Two 6001 ball bearings (12 mm bore, 8 mm wide, inner rings 17.1 mm across at the face) are pressed onto a 12 mm spindle one after the other. Something must keep their inner rings 46 mm apart, face to face, and pass the pressing force from one ring to the other so that none of it goes through the balls; allow 1 kN. It turns with the spindle, at a few turns a minute, inside a stationary housing bore of 25 mm. The place is dry, enclosed and warm. The yearly number is 60.

The job is a plain tube whose length matters and little else. I turn and drill it from 6061 aluminium bar and part it off at 46 mm, with both faces square to the bore.

The outside is 16 mm. That keeps it on the inner rings, 0.55 mm inside their 17.1 mm edge, so it can't rub on shields or outer rings, and leaves 4.5 mm to the housing all round. The bore is 12.1 mm, so the tube slides over the bearing seats without marking them and still sits central.

That leaves a wall of 1.95 mm and a section of π/4 × (16² − 12.1²) = 86 mm². At 1 kN the stress is 12 MPa, far below what the alloy bears, so steel would add nothing but weight. A tumble takes the burrs off the ends.

The model, in CadQuery:

```python
"""Spindle spacer. Stands between the inner rings, so that no pressing force passes the balls."""

import cadquery as cq

BEAM_TOP = 60
SPINDLE_D = 12
HOUSING_TOP = 122
BEARINGS = {"6001": (12, 17.1, 28, 8), "6801": (12, 14.9, 21, 5), "686": (6, 8.2, 13, 5)}  # bore, inner ring, outside, width


def ring(d_in, d_out, low, high):
    return cq.Workplane("XY", origin=(0, 0, low)).circle(d_out / 2).circle(d_in / 2).extrude(high - low)


width = BEARINGS["6001"][3]
spacer = ring(SPINDLE_D + 0.1, 16, BEAM_TOP + width, HOUSING_TOP - width)

result = spacer
```
